- Front cover of a drone's camera housing. It keeps rain and ash off the lens and carries a window and a laser rangefinder.
- Datum: the tilt axis, where the lens axis crosses it. Sizes run forward along the lens axis.
- Housing front: at 60 mm, with a 76 mm round mouth. Three 2.3 mm screw holes lie on an 86 mm circle, the first straight up.
- Lens: 36 mm across, front at 80 mm. It rolls inside the dome.
- Window: glass, 50 x 2 mm, on the lens axis.
- Rangefinder: 15 mm across, 25 mm long, parallel to the lens, 30 mm to one side and 24 mm up. Its lead runs back into the housing.
- The unit tilts up by 33°, under a flat plate 88.6 mm above the datum. The plate reaches 76 mm forward in the middle, and 57 mm at 30 mm to the side.
- 40 a year.

The tilt sets the outline. A straight 116 mm cylinder out to the nose would rise 101 mm at 33° and hit the plate. A curved flank rises only 85 mm, which leaves 3.5 mm.

With 40 a year and an offset pod, I print it in black PA12 with walls of about 2 mm.

A 75.5 mm spigot centres the dome in the housing's mouth. The window is bonded into a seat from 90 to 92 mm, against a 3 mm lip. This keeps it 10 mm ahead of the turning lens and 4 mm behind the nose.

The three screws sit in wells that are closed toward the inside, so rain in them cannot reach the lens. They leave 3 mm of plastic under the heads.

The rangefinder slides into a 20 mm pod with a 15.5 mm bore, which rises ahead of the plate. A 12 mm hole behind it passes the lead. The rangefinder is bonded in all round: nothing else holds it, and rain would pass the 0.25 mm gap and the hole to the lens.

The model, in FreeCAD:

```python
"""Camera dome. The origin is the brief's datum; forward is -x and up is +z."""

import math
import FreeCAD as App
import Part
from FreeCAD import Vector

PRINT_PLAY = 0.25  # a side, round what sits in a printed socket
HOUSING = [(-60, 52), (-18, 56), (33, 50)]  # along the lens, half height
HOUSING_MOUTH = 76
HOUSING_FRONT = HOUSING[0][0]
DOME_D, DOME_NOSE, WINDOW_D, WINDOW_X, DOME_SCREWS_PCD = 116, -96, 50, -90, 86
POD_AT, POD_D, POD_FRONT = (-30, 24), 20, -118


def circle_of(count, pcd, start=0):
    return [(pcd / 2 * math.cos(math.radians(start + 360 * k / count)), pcd / 2 * math.sin(math.radians(start + 360 * k / count))) for k in range(count)]


def rod(d, a, b):
    """A round boss or hole from a to b."""
    way = Vector(*b) - Vector(*a)
    return Part.makeCylinder(d / 2, way.Length, Vector(*a), way)


def block(x, y, z, r):
    """A block between the limits x, y and z, with the edges along x rounded."""
    solid = Part.makeBox(x[1] - x[0], y[1] - y[0], z[1] - z[0], Vector(x[0], y[0], z[0]))
    return solid.makeFillet(r, [e for e in solid.Edges if e.BoundBox.XLength > (x[1] - x[0]) / 2])


def arc(*points):
    return Part.Arc(*[Vector(x, 0, z) for x, z in points]).toShape()


def polyline(*points):
    return Part.makePolygon([Vector(x, 0, z) for x, z in points])


def turn(wire):
    """Revolves a closed profile about the x axis."""
    return Part.Face(wire).revolve(Vector(0, 0, 0), Vector(1, 0, 0), 360)


DOME_SCREWS, DOME_SEAT = circle_of(3, DOME_SCREWS_PCD, 90), HOUSING_FRONT - 3

r, window, rim, spigot = DOME_D / 2, WINDOW_D / 2 + PRINT_PLAY, HOUSING_FRONT, HOUSING_MOUTH / 2 - PRINT_PLAY
outside = arc((rim - 6, r - 1), (-82, 48), (DOME_NOSE, 34))
nose = polyline((DOME_NOSE, 34), (DOME_NOSE, 31), (DOME_NOSE + 2, 30), (DOME_NOSE + 2, 28), (WINDOW_X - 2, 27), (WINDOW_X - 2, window), (WINDOW_X, window), (WINDOW_X, window - 3),
                (WINDOW_X + 2, window - 3), (WINDOW_X + 2, 30), (WINDOW_X - 1.5, 35.6))
inside = arc((WINDOW_X - 1.5, 35.6), (-80.6, 46.3), (rim - 5.4, r - 3.2))
back = polyline((rim - 5.4, r - 3.2), (rim - 2, r - 3.2), (rim - 2, spigot - 2), (rim + 2.5, spigot - 2), (rim + 2.5, spigot - 0.6), (rim + 1.5, spigot), (rim, spigot), (rim, r - 2), (rim - 2, r), (rim - 6, r), (rim - 6, r - 1))
dome = turn(Part.Wire([outside] + nose.Edges + [inside] + back.Edges))

limit = turn(polyline((rim, 0), (rim, 48), (-80.5, 48), (-91, 38), (-91, 0), (rim, 0)))
bosses = [rod(9, (rim, y, z), (DOME_NOSE, y, z)).common(limit) for y, z in DOME_SCREWS]
dome = dome.multiFuse(bosses).removeSplitter()
for y, z in DOME_SCREWS:
    dome = dome.cut(rod(6, (DOME_SEAT, y, z), (DOME_NOSE, y, z)))
    dome = dome.cut(rod(3.2, (rim, y, z), (DOME_SEAT, y, z)))

# the pod of the rangefinder
y, z = POD_AT
dome = dome.fuse(block((-92, -70), (y - 17, y + 9), (z - 12, z + 13), 5)).removeSplitter()
dome = dome.fuse(rod(POD_D, (POD_FRONT, y, z), (-80, y, z))).removeSplitter()
dome = dome.cut(rod(POD_D - 5 + 2 * PRINT_PLAY, (POD_FRONT, y, z), (POD_FRONT + 26, y, z)))
dome = dome.cut(rod(12, (POD_FRONT, y, z), (-68, y, z)))

result = dome.removeSplitter()
Part.show(result)
```
